A walking robot has four undriven leg joints, each with the same axle; four are needed a year. Distances are from the axle's middle, equal on both sides.

- A row of sleeves, bearing inner rings and a spacer, with bores of 6 to 6.1 mm, fills the length out to 20 mm. The axle must clamp this row from end to end.
- On each end sits a 1 mm washer and an M5 self-locking nut, 6.2 mm high.
- The bearings load it at 9.7 mm with 118 N each, in opposite directions. The fork holds it at 18 mm.
- The nuts turn hard, and only the ends can be reached to hold the axle.
- Light weight matters, as the legs swing. Dry lab.

The clamping decides the lengths. The 5.99 mm seat ends at 19.4 mm, 0.6 short of the washer, so the nuts squeeze the row of rings and never a shoulder. A relief of 3.8 mm diameter leads to the M5 thread, which starts at 21, right at the nut's face. The axle ends at 28.5 mm, 1.3 past the nut.

The fork answers the bearings' couple with 118 x 19.4 / 36 = 64 N at each side. Bending is then 64 N x 8.3 mm = 0.53 N m, or 25 MPa in the 6 mm section. The relief is the weakest place in tension: a nut pull of 1 kN gives 88 MPa on 11.3 mm². 7075-T6 bears both at about a third of steel's weight.

A hexagon socket of 2.5 mm in each end holds the axle against the locking nuts. It is turned from bar, the sockets are broached, and the seat is ground to fit the bearings.

The part in build123d (millimetres):

```python
"""Axle. Along z, with M5 at both ends"""

import math
from typing import NamedTuple
from build123d import *

PITCH = {2: 0.4, 3: 0.5, 4: 0.7, 5: 0.8, 6: 1}
DRILL_POINT = 140
JOINT_BEARING = (6, 13, 15)
SHAFT_PLAY = 0.01
AXLE_THREAD, AXLE_SHOULDER, AXLE_END, AXLE_RELIEF, AXLE_RELIEF_D = 5, 19.4, 28.5, 1.6, 3.8
AXLE_KEY, AXLE_KEY_DEPTH = 2.5, 2.5  # a hexagon socket in each end holds the axle while its nuts are tightened
Z = Vector(0, 0, 1)
UP, DOWN = (Align.CENTER, Align.CENTER, Align.MIN), (Align.CENTER, Align.CENTER, Align.MAX)


class Bore(NamedTuple):
    """A hole from `at` along `way`. kind: drill, flat (flat floor), tap, ream, or seat (bored to a shoulder). flare: a trumpet at its mouth."""
    at: tuple
    way: Vector
    d: float
    depth: float
    kind: str = "drill"
    through: bool = False
    lead: float = 0
    flare: tuple = ()

    @property
    def core(self):
        """Diameter and full depth of what is drilled."""
        if self.kind == "tap":
            return self.d - PITCH[self.d], self.depth + (0 if self.through else 2 * PITCH[self.d])
        return self.d, self.depth


def trumpet(d, r, depth):
    """The room of a hole's rounded mouth, under z = 0."""
    with BuildPart() as room:
        with BuildSketch(Plane.XZ):
            Rectangle(d / 2 + r, depth, align=(Align.MIN, Align.MAX))
            with Locations((d / 2 + r, -depth)):
                Circle(r, mode=Mode.SUBTRACT)
        revolve(axis=Axis.Z)
    return room.part


def drill(holes):
    for hole in holes:
        with Locations(Plane(hole.at, z_dir=-hole.way)):
            Cylinder(hole.d / 2, hole.depth, align=DOWN, mode=Mode.SUBTRACT)
            if hole.flare:
                add(trumpet(hole.d, *hole.flare), mode=Mode.SUBTRACT)
            if hole.lead:
                Cone(hole.d / 2, hole.d / 2 + hole.lead, hole.lead, align=DOWN, mode=Mode.SUBTRACT)
            if hole.lead and hole.through:
                with Locations((0, 0, -hole.depth)):
                    Cone(hole.d / 2 + hole.lead, hole.d / 2, hole.lead, align=UP, mode=Mode.SUBTRACT)
            if hole.kind in ("drill", "tap") and not hole.through:
                d, depth = hole.core
                Cylinder(d / 2, depth, align=DOWN, mode=Mode.SUBTRACT)
                with Locations((0, 0, -depth)):
                    Cone(0, d / 2, d / 2 / math.tan(math.radians(DRILL_POINT / 2)), align=DOWN, mode=Mode.SUBTRACT)


def barrel(d, z0, z1, mode=Mode.ADD):
    with Locations((0, 0, min(z0, z1))):
        Cylinder(d / 2, abs(z1 - z0), align=UP, mode=mode)


AXLE_KEY_HOLE = Bore((0, 0, AXLE_END), -Z, AXLE_KEY, AXLE_KEY_DEPTH + 0.5)

with BuildPart() as axle:
    barrel(JOINT_BEARING[0] - SHAFT_PLAY, 0, AXLE_SHOULDER)
    chamfer(axle.edges().sort_by(Axis.Z)[-1], 0.3)
    barrel(AXLE_RELIEF_D, AXLE_SHOULDER, AXLE_SHOULDER + AXLE_RELIEF)
    barrel(AXLE_THREAD, AXLE_SHOULDER + AXLE_RELIEF, AXLE_END)
    chamfer(axle.edges().sort_by(Axis.Z)[-1], 0.6)
    with BuildSketch(Plane.XY.offset(AXLE_END)):
        RegularPolygon(AXLE_KEY / 2, 6, major_radius=False)
    extrude(amount=-AXLE_KEY_DEPTH, mode=Mode.SUBTRACT)
    drill([AXLE_KEY_HOLE])
    mirror(about=Plane.XY)

result = axle.part
```
